Turning output of a robot joint: it takes the reducer's torque, peak 185 N m, into the next link, with about 200 N m of tilting. Datum: seam between the links z = 0, reducer side positive.

Next link: socket 81 mm, 11 deep, on the negative side; eight radial M4 screws at z = -5.5; 5 mm dowel holes in its floor, two on a 72 mm circle.

Reducer side: a lip seal runs on 50 mm from z = 0.5 to 4.5. The bearing's inner ring, 45 mm bore, starts at z = 5. From z = 12 follows a disc, clamped together with the reducer's cup by eight M6 screws on 30 mm and located by four 3 mm pins on 34 mm.

On the axis a 10 mm tube is fixed from z = 4 upward. Below it sits a cable bush, 12 x 12 mm. Needed: 300 a year.

Bearing seat, seal land, spigot and bore must run true to each other, so I turn them in one chucking. The threads are short and highly loaded, which is why it is 7075-T6.

At 10 kN each, the eight M6 hold 8 x 10,000 x 0.15 x 0.015 = 180 N m by friction, just short of the peak. The four pins make up the rest. The threads are 12 mm deep and run down to a 9 mm web between hub and spigot, which also carries the tilting moment.

The radial M4 threads run into the web. The rim at the spigot's end is 9 mm wide, enough for the two 5 mm dowels. At peak each dowel takes 185 / 0.072 = 2.6 kN, or 131 MPa in shear.

The land for the seal is 50 mm and steps down to the 45 mm seat, so its edge at z = 5 is the shoulder for the bearing's inner ring. Bare 7075-T6 has about 150 HB, where a lip seal wants some 45 HRC: the lip would wear a groove and let grease out. So the land is turned to 49.95 mm, hard-anodised 0.03 mm thick, which adds 0.03 mm to its diameter, and polished, with all other faces masked. That leaves it at 49.98 mm, within the 0.16 mm that a seal allows under 50 mm. The coat has some 400 HV, about 41 HRC, which is enough at the joint's slow turning: at 180 degrees a second the land slides under the lip at 0.08 m/s.

The part in CadQuery (millimetres):

```python
"""Large output flange. A thick web joins the spigot to the hub, whose threads and dowels take the flexspline."""

from math import radians, tan
import cadquery as cq

PITCH = {2: 0.4, 2.5: 0.45, 3: 0.5, 4: 0.7, 5: 0.8, 6: 1, 8: 1.25}
TAP_DRILL = {2: 1.6, 2.5: 2.05, 3: 2.5, 4: 3.3, 5: 4.2, 6: 5, 8: 6.8}
LEAD_IN = 0.5
DOWEL_FIT = 0.02
DRILL_POINT = 118
SOCKET_SCREWS = 8
SPIGOT_WALL = 9
ROLLER_Z = 5
HUB_TOP = 12
CUP_PIN = 3
WIRE_TUBE_D = 10
WIRE_TUBE_Z = 4
WIRE_TUBE_BORE = 7
WIRE_BUSH = (WIRE_TUBE_BORE, 12, 12)  # keeps the twisting leads off the metal at the output

socket, deep, socket_m, pin, web = 81, 11, 4, (5, 12), 9
roller_d, seal_d = 45, 50
boss_pcd, boss_screws, boss_m, boss_pin_pcd = 30, 8, 6, 34


def profile(*points):
    """Half section of a turned piece through points (r, z), or (r, z, chamfer)."""
    corners = []
    for k, point in enumerate(points):
        if len(point) == 2:
            corners.append(point)
            continue
        here = cq.Vector(*point[:2])
        for j in (k - 1, k + 1):
            toward = cq.Vector(*points[j % len(points)][:2]) - here
            corner = here + toward.normalized() * point[2]
            corners.append((corner.x, corner.y))
    return cq.Workplane("XZ").polyline(corners).close()


def tapped(places, m, depth):
    """A blind thread, with the tap drill three pitches deeper."""
    thread = places.circle(m / 2).extrude(-depth)
    drill = places.circle(TAP_DRILL[m] / 2).extrude(-(depth + 3 * PITCH[m]))
    return thread.union(drill)


def pointed(places, d, depth):
    """A blind hole that ends in the drill's point."""
    tip = depth + d / 2 / tan(radians(DRILL_POINT / 2))
    drill = profile((0, 0), (d / 2, 0), (d / 2, -depth), (0, -tip)).revolve(360, (0, 0), (0, 1)).val()
    return places.eachpoint(lambda loc: drill.moved(loc), True)


# the seal's land has its finished size: turned to 49.95, hard-anodised 0.03 thick and polished, with all other faces masked
spigot, hub, seal, tube, mouth = socket / 2 - 0.02, roller_d / 2 + 0.005, seal_d / 2 - 0.01, WIRE_TUBE_D / 2 + 0.025, WIRE_BUSH[1] / 2
flange = profile(
    (spigot - SPIGOT_WALL, -deep, LEAD_IN), (spigot, -deep, LEAD_IN), (spigot, 0, 0.3), (seal, 0, 0.4),
    (seal, ROLLER_Z, LEAD_IN), (hub, ROLLER_Z), (hub, HUB_TOP, LEAD_IN),
    (tube, HUB_TOP, LEAD_IN), (tube, WIRE_TUBE_Z), (mouth, WIRE_TUBE_Z), (mouth, -web, 1), (spigot - SPIGOT_WALL, -web, 1),
).revolve(360, (0, 0), (0, 1))

hub_face = cq.Workplane("XY", origin=(0, 0, HUB_TOP))
cup_spots = hub_face.polarArray(boss_pcd / 2, 0, 360, boss_screws)
cup_pin_spots = hub_face.polarArray(boss_pin_pcd / 2, 180 / boss_screws, 360, boss_screws // 2)
flange = flange.cut(tapped(cup_spots, boss_m, 12))
flange = flange.cut(pointed(cup_pin_spots, CUP_PIN - DOWEL_FIT, 8))

# The radial screws of the socket
socket_screw = tapped(cq.Workplane("YZ", origin=(socket / 2, 0, -deep / 2)), socket_m, SPIGOT_WALL + 0.5)
for k in range(SOCKET_SCREWS):
    flange = flange.cut(socket_screw.rotate((0, 0, 0), (0, 0, 1), (k + 0.5) * 360 / SOCKET_SCREWS))

# Two dowels between a spigot's end and its socket's floor clock the joint and carry its torque.
spigot_pin_spots = cq.Workplane("YX", origin=(0, 0, -deep)).polarArray((socket - SPIGOT_WALL) / 2, 0, 360, 2)
flange = flange.cut(pointed(spigot_pin_spots, pin[0] - DOWEL_FIT, pin[1] / 2 + 1.5))

result = flange
```
